A 28 kg vacuum chamber door hangs on two hinges 328 mm apart. This is the fixed half of each, 120 a year.

Datum is the upright 8 mm pin, at mid-height. Its journal is turned to 7.96 mm. The chamber flange's edge is a flat face 9 mm inboard, from 40 to 65 mm behind, with M8 threads 54 mm behind at heights -35, 0 and +35. The shut door's edge lies in the same plane, from 15 to 40 mm behind, and must not rub.

A link turns on the pin, 67.9 mm high with its thrust bearings. When shut, its square heel corner lies 9 mm outboard and 9 in front; it must stop the door at 105°.

The hinge passes through a cabinet window 20 wide and 102 high. Each takes 270 N sideways, and one may carry the whole 275 N weight. Indoors, many openings a shift.

Geometry rather than strength sizes this bracket. It is 18 mm thick and 100 high, to pass the 20 x 102 mm window. A fork 68 mm high takes the 67.9 mm link and bearings with 0.1 mm of end play, and leaves two lugs of 16 mm. With all the weight and side load on one lug, its root sees 275 x 11 / 725 + 270 x 11 / 771 = 8 MPa.

The fork's floor lies 11 mm behind the pin. The link's heel corner swings at a radius of 12.7 mm and meets the floor at 105°. There its lever about the pin is only 6.4 mm, so a push of 100 N at the door's far edge, 639 mm from the pin, becomes 100 x 639 / 6.4 = 10 kN. If one hinge takes it all, each lug sees 5000 / (9 x 16) = 35 MPa beside the pin. That is the bracket's highest load, and against a yield of 240 MPa it leaves a factor of nearly 7. The 17-4PH pin has far less in hand: 5000 N across the 5 mm thrust bearing between link and lug bends it at about 5000 x 5 / 50 = 500 MPa, against a yield of 725 MPa. A door that is flung open hits harder than this push and can bend the pin, so the operating manual must have the door led to its stop by hand.

Three 9 mm holes take M8 screws into the flange's edge. In front of it the inner side steps back 1 mm, off the door's edge.

I mill it from 6061-T6, at 120 a year too few for a casting. The pin's bore is reamed through both lugs in one pass, so they line up. Hard anodising resists wear. The bore is plugged meanwhile, since a coat of 0.05 mm would close it to 7.95 mm, too tight for the 7.96 mm journal.

CAD program (OpenSCAD, mm):

```openscad
// Hinge bracket. Screwed to the flange's edge behind the skin. The link's heel stops on the floor of its fork.

$fn = 96;

MOUTH_Y = -3;
WALL = 25;
HINGE_Y = -43;
HINGE_H = 100;
LUG_H = 16;
LINK_T = 18;
FORK_FLOOR = LINK_T / 2 + 2;
EDGE_SCREW_Y = 14;  // in the flange's edge
BRACKET_SCREW_ZS = [-35, 0, 35];
PIN_D = 8;
BRACKET_R = 3;
FORK_H = HINGE_H - 2 * LUG_H;
CLEARANCE = 9;  // M8, ISO 273, medium

r = LINK_T / 2;
flange = MOUTH_Y - HINGE_Y;
eps = 0.01;

module section() {
    hull() {
        for (x = [1 - r + BRACKET_R, r - BRACKET_R])
            translate([x, -r + BRACKET_R]) circle(BRACKET_R);
        translate([1 - r, flange]) square([2 * r - 1, WALL]);
    }
    translate([-r, flange + 1]) square([2 * r, WALL - 1]);
}

module bracket() {
    difference() {
        linear_extrude(HINGE_H, center = true) section();

        // fork
        translate([-r - eps, -r - eps, -FORK_H / 2])
            cube([2 * r + 2 * eps, r + FORK_FLOOR + eps, FORK_H]);

        // pin
        cylinder(d = PIN_D, h = HINGE_H + 2 * eps, center = true);

        // screws
        for (z = BRACKET_SCREW_ZS)
            translate([0, flange + EDGE_SCREW_Y, z])
                rotate([0, 90, 0])
                    cylinder(d = CLEARANCE, h = 2 * r + 2 * eps, center = true);
    }
}

bracket();
```
